- Upright runner under a plough's board. It carries the tail and meets stones first.
- Datum: ground level, below the board's front face at the runner's inner side.
- Mounting plate above: underside at 390 up, reaching 1,620 back.
- Board's front face: upright above the mount, swept 45 degrees in plan. A strip 280 wide is free of wear plates there.
- Brackets from the mount hold the runner sideways.
- Load: half the plough's weight may stand on one runner, 172 kN. Ground drag pulls it rearwards.
- Boulders must not lodge on its front.
- Abrasive sea bed.
- Four a year.

Sliding on stones rules out plain structural steel, so the runner is 40 mm wear steel of 450 HB, flat and profile-cut. It is preheated for welding.

The sole is 1,200 mm long and bears 172 kN / (1,200 × 40 mm) = 3.6 MPa if it stands flat on hard ground.

The nose slopes back 195 mm over its lower 365, about 28 degrees from upright. A boulder meets a slope, not a hook under the board.

A slim horn rises in front of the board to 900 mm. Drag pushes the runner back, and the horn's inner rear edge then bears on the swept face of the board, which relieves the mount's fastenings. The horn is only 40 mm deep at its top, and stands in the strip without wear plates.

The top edge is straight and runs the mount's full length for its weld. The tail slopes up from the sole to the mount's end.

CAD program (FreeCAD, mm):

```python
"""Keel plate, in side view: x runs rearwards, y up from the ground, and z = 0 is mid-thickness. The brief's datum lies at x = 7080, y = 0."""

import FreeCAD as App
import Part
from FreeCAD import Vector

THICK = 25
HEAVY = 30
SLAB = 40
APEX_Y = 4670
BOARD_BOTTOM = 420
KEEL_X, KEEL_Y0, KEEL_Y1, KEEL_HORN_Z, KEEL_Z = 2430, 7250, 8700, 900, BOARD_BOTTOM - HEAVY


def outline(*points):
    corners = [Vector(x, y, -SLAB / 2) for x, y in points]
    return Part.Face(Part.makePolygon(corners + corners[:1]))


face = APEX_Y + KEEL_X - SLAB / 2
profile = outline((KEEL_Y0, 0), (KEEL_Y1 - 250, 0), (KEEL_Y1, KEEL_Z), (face, KEEL_Z), (face, KEEL_HORN_Z), (face - SLAB, KEEL_HORN_Z), (face - THICK, KEEL_Z - THICK))

result = profile.extrude(Vector(0, 0, SLAB))
Part.show(result)
```
